Two identical pieces of this part close round a coil and form the magnetic circuit of a meter's 66 kHz flyback supply. The mains winding has 120 turns. It needs about 2.6 mH and must not saturate at the switch's limit of 0.26 A.

Take the coil's axis and its middle plane as datum; the two pieces meet on that plane. The plastic bobbin has a 6.2 mm square bore along the axis. Its flanges are 13.6 mm square, and their outer faces are 6.9 mm either side of the middle plane. The windings stay within the flanges. Beyond the flanges, the bobbin's pin rails lie 4.8 mm below the axis, and the core has to pass above them.

The pieces are cemented in place and carry no outside load. At two per meter we need 100,000 a year.

At 66 kHz a solid metal core would heat up with eddy currents, so this is MnZn ferrite, pressed to an E and fired. The mating faces are ground afterwards, since firing leaves them too rough for a controlled gap.

The middle leg is 5.7 x 5.7 mm, or 32.5 mm², and fits the 6.2 mm bore. Each outer leg and the back are 2.8 mm thick, about half of that, because each carries half the flux. The window is 14.4 mm wide and 7.2 mm deep, which clears the bobbin by 0.4 mm at the sides and 0.3 mm at the end.

Without a gap, 120 x 0.26 = 31 ampere-turns over a path of about 50 mm would saturate the ferrite. Each middle leg is therefore ground back 0.1 mm, giving 0.2 mm per pair while both pieces stay identical. At 2.6 mH the peak is 0.0026 x 0.26 / (120 x 32.5e-6) = 0.17 T.

The window's inner corners have 0.3 mm radii against cracking.

CAD program (OpenSCAD, mm):

```openscad
// Supply core. One E, its legs on z = 0.

$fn = 96;

ferrite = [20, 5.7, 10];
ferrite_leg = 5.7;
ferrite_window = [14.4, 7.2];
air_gap = 0.2;
fillet_r = 0.3;
eps = 0.01;

width = ferrite[0];
thick = ferrite[1];
length = ferrite[2];

// A rectangle by its edges.
module span(x0, x1, y0, y1) {
    translate([x0, y0])
        square([x1 - x0, y1 - y0]);
}

module side() {
    // Round the inner corners at the roots of the legs.
    offset(r = -fillet_r)
        offset(delta = fillet_r)
            union() {
                difference() {
                    span(-width / 2, width / 2, 0, length);
                    span(-ferrite_window[0] / 2, ferrite_window[0] / 2, -eps, ferrite_window[1]);
                }
                span(-ferrite_leg / 2, ferrite_leg / 2, air_gap / 2, length);
            }
}

module core() {
    rotate([90, 0, 0])
        linear_extrude(height = thick, center = true)
            side();
}

core();
```
